In a robot's wire feeder, two levers each press an idler roll on the welding wire, and must open by hand without losing their setting. Dimensions start at the lever's pivot, an 8 mm shoulder screw 12 mm long on a flat plate. The roll's axle, a shoulder screw with an 11 mm M6 thread, lies 12 mm outward and 24.4 mm down; the roll, 30 mm across, turns in front of the lever, from 13.4 mm off the plate. An M6 swing bolt is hinged 42 mm outward and 20 mm down, its eye 14 mm across and its hinge screw's head 10 mm across, up to 14.5 mm off the plate; its sprung washer, 11 mm across, pushes down with 78 N at 4 mm above the pivot. The roll needs about 270 N. The second lever is turned over and mirrored about a line 10 mm inward. A gear's tips reach up to 35.6 mm below the pivot. Between the levers a wire guide stands 26 mm off the plate, its near side 5 mm inward and its top 21 mm down. 600 a year.

The given points already make the lever: 78 N at 42 mm becomes 78 × 42 / 12 = 273 N on the roll.

Milling from 6061 flat bar suits 600 a year. Thickness is 11.8 mm, which leaves 0.2 mm of play on the 12 mm shoulder and takes the axle's whole M6 thread. Strength isn't the limit: the outer limb is 11 mm deep, and where it begins the spring bends it with under 5 MPa.

The swing bolt lies in a 6.6 mm slot that is open at the lever's end, so the bolt swings out with its knob still set. Beyond the washer's seat the top slopes away, which lets the washer clear the end. The limb's underside stays 6 mm above the bolt's eye. The lever opens 30°: there the roll's rim, which sweeps 42.2 mm from the pivot, meets the head of the bolt's hinge screw, which begins at 41.5 mm. That lifts the roll 9 mm, enough to thread the wire, but the lever must be held up, or it falls shut.

The lower edge ends 33 mm below the pivot, 2.6 mm above the gear. Inward the lever reaches 8 mm, so the pair stand 4 mm apart. Further down the inner edge slants outward and passes the wire guide 3 mm off. The outline is symmetric through its thickness, and one part serves both sides.

CAD program (CadQuery, mm):

```python
"""Pressure arm. x runs outward and y up from the wire's centre line, midway between the two levers; z = 0 is mid-thickness. The pivot lies at ARM_PIVOT."""

import cadquery as cq

LEAD_IN = 0.5

AXLE_D = 8
WIRE_D = 1.2
ROLL_D = 30
ROLL_X = 22
GUIDE_X = 52
ARM_PIVOT = (10, 40)
PRESSURE_Y = (ROLL_D + WIRE_D) / 2
BOLT_Y = 20
BOLT_SLOT = 6.6
ARM_TOP = 44
PRESSURE_ARM = [(2, 47, 6), (2, 32, 4), (14, 7, 6), (30, 7, 6), (38, 33, 6), (63, 33, 1), (63, 37, 2), (57, ARM_TOP, 2), (30, ARM_TOP, 10), (18, 47, 6)]

arm = cq.Workplane("XY").polyline([(x, y) for x, y, r in PRESSURE_ARM]).close().extrude(5.9, both=True)
for x, y, r in PRESSURE_ARM:
    arm = arm.edges(cq.selectors.NearestToPointSelector((x, y, 0))).fillet(r)

x0, x1 = GUIDE_X - BOLT_SLOT / 2, 80
bolt_slot = (
    cq.Workplane("XZ", origin=((x0 + x1) / 2, ARM_TOP, 0))
    .slot2D(x1 - x0, BOLT_SLOT)
    .extrude(ARM_TOP - BOLT_Y)
)
arm = arm.cut(bolt_slot)

bore = AXLE_D + 0.1
arm = (
    arm.faces(">Z").workplane(origin=(0, 0, 0))
    .pushPoints([ARM_PIVOT]).cskHole(bore, bore + 2 * LEAD_IN, 90)
    .faces(">Z").workplane(origin=(0, 0, 0))
    .pushPoints([(ROLL_X, PRESSURE_Y)]).hole(6)
)

result = arm
```
